- Drives a sliding plate carrier along a fixed rack, 155 mm out and back.
- Datum: motor axis, at the table's surface; z up, mm.
- The motor hangs its 4 mm shaft down from above, ending at z 2. A flat on the shaft is 1.5 from the axis.
- The carrier's underside, which travels along, is at z 10.
- Brass rack: module 0.8, 20° pressure angle, z 0 to 6; its pitch line is 6.8 from the axis, so its tooth tips are at 6.0.
- The guide carriage begins 11 from the axis on the other side.
- Motor torque 0.04 N m. The pinion must not slip on the shaft and must come off for service.
- 100 a year, dry.

A pitch radius of 6.8 mm at module 0.8 means 17 teeth, which is also about the fewest that a 20° gear can have without undercut. One turn moves the carrier 42.7 mm, so the stroke takes 3.6 turns, and the motor pushes with 0.04 / 0.0068 = 6 N.

Between table and carrier there are 10 mm. The pinion uses 9: teeth 4 mm wide at the bottom, within the rack's height, and a 5 mm hub above them, with half a millimetre free at each end.

The hub overlaps the top of the rack, whose tips are 6.0 mm from the axis. At 11 mm diameter it clears them by 0.5 mm. It still has room for an M2.5 set screw, 3 mm long, that bears on the shaft's flat and stays below the surface.

It is turned and hobbed from stainless 303, harder than the brass rack, since each of its teeth meshes three or four times in a stroke and a rack tooth once.

The model, in build123d:

```python
"""Shovel pinion, drawn upside down: its origin is on the axis where teeth and hub meet, 4.5 mm above the table, and its z points down."""

from math import acos, cos, degrees, pi, radians, sin, tan
from build123d import *

UP = (0, 0, 1)
RIGHT = (1, 0, 0)
ON = (Align.CENTER, Align.CENTER, Align.MIN)


def polar(r, angle, about=(0, 0)):
    return about[0] + r * cos(radians(angle)), about[1] + r * sin(radians(angle))


MODULE = 0.8
PINION_TEETH = 17
GEAR_T = 4
BACKLASH = 0.04
PINION = [(11, 5), (MODULE * (PINION_TEETH + 2), GEAR_T)]
SHOVEL_BORE = 4


def facing(origin, way):
    return Plane(origin, z_dir=way).location


def holes(places, d, depth=None):
    with Locations(*places):
        Hole(d / 2, depth)


def turned(steps, z=0):
    for d, length in steps:
        with Locations((0, 0, z)):
            Cylinder(d / 2, length, align=ON)
        z += length


def gear(teeth):
    """Involute spur gear, 20 degrees, a tooth on +x."""
    r = MODULE * teeth / 2
    base, root, tip = r * cos(radians(20)), r - 1.25 * MODULE, r + MODULE
    involute = lambda at: tan(acos(min(1, base / at))) - acos(min(1, base / at))
    flank = [(at, degrees((pi * MODULE / 2 - BACKLASH) / 2 / r + involute(r) - involute(at))) for at in (root, r, tip)]
    with BuildSketch() as tooth:
        with BuildLine():
            left, right = (ThreePointArc(*(polar(at, side * half) for at, half in flank)) for side in (-1, 1))
            Line(left @ 1, right @ 1)
            Polyline(left @ 0, (root - MODULE, 0), right @ 0)
        make_face()
    with BuildSketch() as outline:
        Circle(root)
        with PolarLocations(0, teeth):
            add(tooth.sketch)
    return outline.sketch


bore = SHOVEL_BORE

with BuildPart() as pinion:
    extrude(gear(PINION_TEETH), GEAR_T, UP)
    turned(PINION[:1], -PINION[0][1])
    holes([(0, 0)], bore)
    holes([facing((PINION[0][0] / 2, 0, -PINION[0][1] / 2), RIGHT)], 2.5, PINION[0][0] / 2)

result = pinion.part
```
